A drone's video antenna stands in a soft, slit socket and needs something to clamp it there. The socket is a round TPU tube, 6.6 mm outside, with a slit 1.4 mm wide along one side and a bore of about 3 mm. Antenna stems measure 3 to 3.5 mm.

Your part goes over the socket's open end by hand, after the antenna's lead has been laid in through the slit, and closes the socket round the stem. Seen from that end, the socket has a V groove 0.3 mm deep round it, centred 2 mm down; use it to stop the part from creeping off. Pilots change antennas in the field, so it must come off and go on again without tools. It sees vibration, sun and crashes. 3,000 a year.

A plain elastic ring does the whole job, with no screw to lose in the field. I mould it in TPU, which stretches over the socket and springs back. Being closed, it can't pass the antenna's head: the pilot first threads it on over the plug at the lead's other end, and it waits on the stem while the lead is laid in. The bead leaves 6.0 − 2 × 0.3 = 5.4 mm for that plug, and a U.FL plug is only about 3 mm across.

The bore is 6.0 mm on a 6.6 mm socket. Its circumference is π × 0.6 = 1.9 mm shorter than the socket's, more than the 1.4 mm slit, so the ring still pulls even if the slit shuts completely.

It is 4 mm high, which puts the socket's groove at its middle, and a 0.3 mm V bead inside drops in there. The bead is shallow enough to strip off the mould's core. The outside is 10.3 mm, so the wall is just over 2 mm and easy to grip with two fingers. The outside has 1° of draft, and 0.3 mm chamfers at the bore help it onto the socket.

The model, in CadQuery:

```python
"""Antenna ring. Squeezes the slit socket round the antenna's stem."""

from math import radians, tan
import cadquery as cq

EDGE_BREAK = 0.3
DRAFT = 1
SOCKET_D = 6.6
COLLAR_D, COLLAR_H, COLLAR_SQUEEZE = 10.3, 4, 0.6  # the ring shuts the slit
BEAD = 0.3  # in the ring, and its groove in the socket


def turned(points):
    """A solid about z from (radius, height) points."""
    return cq.Workplane("XZ").polyline(points).close().revolve(360, (0, 0), (0, 1))


def bead(radius):
    """A V round the middle of the antenna ring's seat, which points inward from this radius."""
    middle = -COLLAR_H / 2
    return turned([(radius - BEAD, middle), (radius + BEAD, middle + 3 * BEAD), (radius + BEAD, middle - 3 * BEAD)])


seat = (SOCKET_D - COLLAR_SQUEEZE) / 2
ring = (
    turned([
        (seat, -COLLAR_H),
        (COLLAR_D / 2, -COLLAR_H),
        (COLLAR_D / 2 - COLLAR_H * tan(radians(DRAFT)), 0),
        (seat, 0),
    ])
    .edges("%CIRCLE")
    .chamfer(EDGE_BREAK)
    .union(bead(seat))
)

result = ring
```
